A therapy robot has two drive housings side by side on a flat base plate. Behind them the plate has openings that need a cover.

Datum: x = 0 midway between the housings, y = 0 at their rear faces, z = 0 on the plate.
- Cover the openings: x ±34 from y = 4 to 76, and x ±58 from y = 19 to 62.
- Close the mouth of the 50 mm wide gap between the housings, which are 91 mm high with their covers.
- Four M4 screws come up through the plate at x = ±41, y = 11 and 70, and stand 6.5 mm out of it.
- Each housing blows air from a Ø37 mm outlet in its rear face, centred at x = ±56, z = 31.6. Leave at least nine tenths of it open.
- The plate ends at y = 82; other parts begin at x = ±105.
- No machine load, only handling and wiping. Indoors.
- 20 a year.

This is a cover, so it should be light and quick to make. At 20 a year I print it in PETG, roof down, so that the hollow opens upward and needs no support.

It is a shell 124 mm wide and 14 mm high with 2 mm walls and roof. It starts 0.5 mm behind the housings. A tongue 49 mm wide reaches 4 mm into the gap, with 0.5 mm free on each side. It is as high as the shell, so it closes only the lowest 14 mm of the mouth; the other 77 mm stay open, and the part as drawn misses that need. A second printed piece must close them: an angle 49 mm wide that stands in the gap on the tongue and reaches up to 91 mm, with its foot held on the roof by two M3 screws and nuts. In one piece with the shell it would stick out beyond the roof, which then couldn't lie on the print bed. At 14 mm high the shell hides only about the lowest millimetre of each air outlet.

Three ribs, 2 mm thick, stiffen the roof; the outer two run through the screw bosses. The bosses are Ø11 with Ø5.6 holes, 9.5 mm deep, for heat-set M4 inserts, because screws cut straight into PETG would wear with repeated removal. The top edges have a 0.5 mm chamfer.

CAD program (CadQuery, mm):

```python
"""Bridge, the way up that it is mounted. The brief's datum lies at x = 0, y = 77, z = 12 here."""

import cadquery as cq

SPACING = 112  # between the middles of the two housings
M4_INSERT = (5.6, 8, 9.5)
END_GAP = 0.5
PLATE_T = 12
FLOOR = PLATE_T
BRIDGE_W, BRIDGE_FRONT, BRIDGE_REAR, BRIDGE_TOP, BRIDGE_WALL = 124, 73, 157, 26, 2
BRIDGE_SCREWS = [(x, y) for y in (88, 147) for x in (-41, 41)]
DRIVE_W = 62
DRIVE_REAR = 77
CORNER_R = 2
BOSS_D = 9
EDGE = 1

gap = (SPACING - DRIVE_W) / 2 - END_GAP
front = DRIVE_REAR + END_GAP
middle = (front + BRIDGE_REAR) / 2
depth = BRIDGE_REAR - front
height = BRIDGE_TOP - FLOOR
inner_depth = depth - 2 * BRIDGE_WALL
inner_height = height - BRIDGE_WALL

floor = cq.Workplane("XY", origin=(0, 0, FLOOR))
centre = cq.Workplane("XY", origin=(0, middle, FLOOR))

tongue = floor.center(0, BRIDGE_FRONT).box(
    2 * gap, front - BRIDGE_FRONT, height, centered=(True, False, False)
)
cavity = centre.rect(BRIDGE_W - 2 * BRIDGE_WALL, inner_depth).extrude(inner_height)
ribs = (
    centre.pushPoints([(BRIDGE_SCREWS[0][0], 0), (0, 0), (BRIDGE_SCREWS[1][0], 0)])
    .rect(BRIDGE_WALL, inner_depth)
    .extrude(inner_height)
)
posts = floor.pushPoints(BRIDGE_SCREWS).circle((BOSS_D + 2) / 2).extrude(inner_height)
insert_holes = floor.pushPoints(BRIDGE_SCREWS).circle(M4_INSERT[0] / 2).extrude(M4_INSERT[2])

result = (
    centre.rect(BRIDGE_W, depth)
    .extrude(height)
    .edges("|Z")
    .fillet(CORNER_R)
    .union(tongue)
    .faces(">Z")
    .edges()
    .chamfer(EDGE / 2)
    .cut(cavity)
    .union(ribs)
    .union(posts)
    .cut(insert_holes)
)
```
